- Sits on a motor shaft and carries a slipping brake star. Distances run from the face of the shaft's ball bearing, which the hub touches.
- Shaft: ground journal, 20.01 mm, with a 17 mm bore.
- Star: 1.5 mm thick, bore 25.3 mm, from 8.6 to 10.1 mm. A 0.5 mm friction lining, 34 mm across, lies on each side.
- Toward the bearing follow a 1 mm pressure washer, which must turn with the hub (its bore has two flats 23.2 mm apart), one to five nested wave washers of 60 N each, and a 3 mm tension ring threaded M25 × 0.75.
- With five wave washers, the tension ring lies from 1.3 to 4.3 mm; with one, from 2.9 to 5.9 mm.
- An encoder ring, 33 mm across, is bonded to the far end at 12.1 mm.
- Slip torque: up to 3.3 N m, with shocks. Dry, no grease.
- 2,100 a year.

The hub has to grip a hollow shaft, back up a lining and carry a fine thread, all within 12.1 mm. It is turned from 42CrMo4 bar as sold, at about 30 HRC. That is hard enough for the thread and needs no heat treatment, which counts at 2,100 a year.

The bore is 0.04 mm under the journal, so a press fit carries the torque without a key. A flange of 34 mm by 1.5 mm backs the lining farther from the bearing over its whole width, and its far face takes the encoder ring.

The barrel is 25 mm across, which leaves the star 0.15 mm of air all round. Its thread is 6.5 mm long, so the tension ring finds its place with one wave washer or with five.

Two flats, 23 mm apart, turn the pressure washer. They stop short of the star, which runs on the full round, and leave 1.5 mm of wall over the bore. They are milled before the second end is faced.

CAD program (build123d, mm):

```python
"""Brake hub. The bearing's face lies at z = -8, and the hub runs from there toward -Z."""

import math
from build123d import *

PRESS = 0.04
BEARING_W = 7
JOURNAL = 20.01
BEARING_END = -1 - BEARING_W
BRAKE_T = 1.5
BRAKE_Z = -18.1
LINING_D = 34
LINING_T = 0.5
BARREL_D = 25
BARREL_FLATS = 23
BARREL_PITCH = 0.75
BRAKE_HUB_END, PRESSURE_Z = BRAKE_Z - LINING_T - 1.5, BRAKE_Z + BRAKE_T + LINING_T


def spot(r, angle, z=0.0):
    return Vector(r * math.cos(math.radians(angle)), r * math.sin(math.radians(angle)), z)


def frame(origin, z_dir, x_dir):
    return Location(Plane(origin, x_dir, z_dir))


def circle_of(pcd, count, z, way=1, first=0.0):
    """Places on a bolt circle; count is a number or the angles."""
    angles = [first + 360 * k / count for k in range(count)] if isinstance(count, int) else count
    return [frame(spot(pcd / 2, a, z), (0, 0, way), spot(1, a)) for a in angles]


def round_body(*corners):
    """A body of revolution about Z through corners (diameter, z), or (diameter, z, chamfer)."""
    points, outline = [Vector(c[0] / 2, c[1]) for c in corners], []
    for k, (corner, p) in enumerate(zip(corners, points)):
        outline += [p + (q - p).normalized() * corner[2] for q in (points[k - 1], points[(k + 1) % len(points)])] if len(corner) > 2 else [p]
    with BuildPart(mode=Mode.PRIVATE) as body:
        with BuildSketch(Plane((0, 0, 0), (-1, 0, 0), (0, 1, 0))):
            Polygon(*[(p.X, p.Y) for p in outline], align=None)
        revolve(axis=Axis.Z)
    return body.part


def notches(r, angles, wide, corner):
    """A sketch of slots that run outward from radius r."""
    with BuildSketch(mode=Mode.PRIVATE) as slots:
        with Locations(*circle_of(2 * r + 40, angles, 0)):
            RectangleRounded(40, wide, corner) if 2 * corner < wide else SlotOverall(40, wide)
    return slots.sketch


with BuildPart() as hub:
    add(round_body((JOURNAL - PRESS, BEARING_END, 0.3), (BARREL_D, BEARING_END, BARREL_PITCH), (BARREL_D, BRAKE_Z - LINING_T), (LINING_D, BRAKE_Z - LINING_T), (LINING_D, BRAKE_HUB_END),
                   (JOURNAL - PRESS, BRAKE_HUB_END)))
    extrude(notches(BARREL_FLATS / 2, 2, BARREL_D, 1), PRESSURE_Z - 0.4, mode=Mode.SUBTRACT)  # the flats that turn the pressure washer

result = hub.part
```
